Two belt heads of a pallet conveyor curve meet at its inner corner, one on each track. This part carries both, and the deck's corner. The datum is the vertical edge where the two head faces meet, at the frame's underside.

- Heads: on each face, two M8 screws 22.5 mm from the edge, at 22.5 and 52.5 mm high. They reach 15 mm in, each in a 10 mm dowel sleeve that enters 3 mm.
- Cross member: 45 mm square, behind one face, centred 72 mm from the edge and 22.5 mm high; one M8 screw. It is cut to suit this part.
- Roller plate: lies on top at 74.5 mm. Along each face, 9 mm in: M5 deck screws at 21 and 72 mm, an M6 screw at 61 mm.
- Load: 196 N down, 130 mm out on a head.
- Must also suit a curve of the opposite hand.
- 600 a year.

Two faces at right angles, both full of threads, suggest a heavy angle. I saw it from 6061-T6, 74.5 mm long, and drill it in a jig. At this volume a casting would still need all the same holes.

The legs are 18 mm thick. The head screws reach 15 mm in and stay inside, with 12 mm of thread behind the sleeve. The screws from above, 9 mm in, run down the middle of the leg.

Each leg is 85 mm long. The cross member's countersunk hole, at 72 mm, ends at 81 mm and so keeps 4 mm of edge. I drill that hole in both legs, which makes the post fit either hand of curve.

A loaded head in line with the cross member tips the post with 29 Nm, for the load hangs 148 mm out from the cross member's end, behind the 18 mm leg. The cross member and the plate hold it about 54 mm apart, with 540 N each. The other head loads the cross member sideways, which is to be tested.

The part in CadQuery (millimetres):

```python
"""Corner post. Carries both inner heads and the deck's corner. It is drilled alike in both legs, for either hand of curve."""

import cadquery as cq

TRACK = 240
CLEAR = {3: 3.4, 4: 4.5, 5: 5.5, 6: 6.6, 8: 9}  # clearance holes, ISO 273 medium
SINK = 2.24  # countersink over thread size, ISO 10642
BEAM_W = 45
BEAM_Z = 32
FRAME = TRACK + 15
DECK = FRAME - BEAM_W
LANES = (BEAM_W / 2, FRAME - BEAM_W / 2)
CORE_LEVELS = (22.5, 52.5)
PILOT_D = 10
PILOT_L = 6
POST_LEG, POST_T, POST_TAP = 85, 18, 12
CROSS_X = 72
DECK_T = 10
DECK_TOP = 120.5
DECK_Z = DECK_TOP - DECK_T
BASE_T = 4
BASE_Z = DECK_Z - BASE_T
BASE_SCREW = 61
POST_H = BASE_Z - BEAM_Z
POST_SCREWS = (21, CROSS_X)
RAIL_INSET = 15


def twin(point):
    """The same place on the other leg: mirrored about the corner's diagonal."""
    a, b = point
    return (b, a)


POST_HOLES = [side((-s, -POST_T / 2)) for side in (tuple, twin) for s in POST_SCREWS]
BASE_HOLES = [side((-BASE_SCREW, y)) for y in (RAIL_INSET - DECK, -POST_T / 2) for side in (tuple, twin)]

post = (
    cq.Workplane("XY")
    .polyline([(0, 0), (POST_LEG, 0), (POST_LEG, POST_T), (POST_T, POST_T), (POST_T, POST_LEG), (0, POST_LEG)])
    .close()
    .extrude(POST_H)
)
for plane, side in (("XZ", tuple), ("ZY", twin)):
    post = (
        post.copyWorkplane(cq.Workplane(plane))
        .pushPoints([side((LANES[0], level)) for level in CORE_LEVELS])
        .cboreHole(8, PILOT_D, PILOT_L / 2, POST_T)
    )
    post = (
        post.copyWorkplane(cq.Workplane(plane))
        .pushPoints([side((CROSS_X, CORE_LEVELS[0]))])
        .cskHole(CLEAR[8], SINK * 8, 90, POST_T)
    )

top = cq.Workplane("XY", origin=(0, 0, POST_H))
post = post.copyWorkplane(top).pushPoints([(-x, -y) for x, y in POST_HOLES]).hole(5, POST_TAP)
post = post.copyWorkplane(top).pushPoints([(-x, -y) for x, y in BASE_HOLES[2:]]).hole(6, POST_TAP + 2)

result = post
```
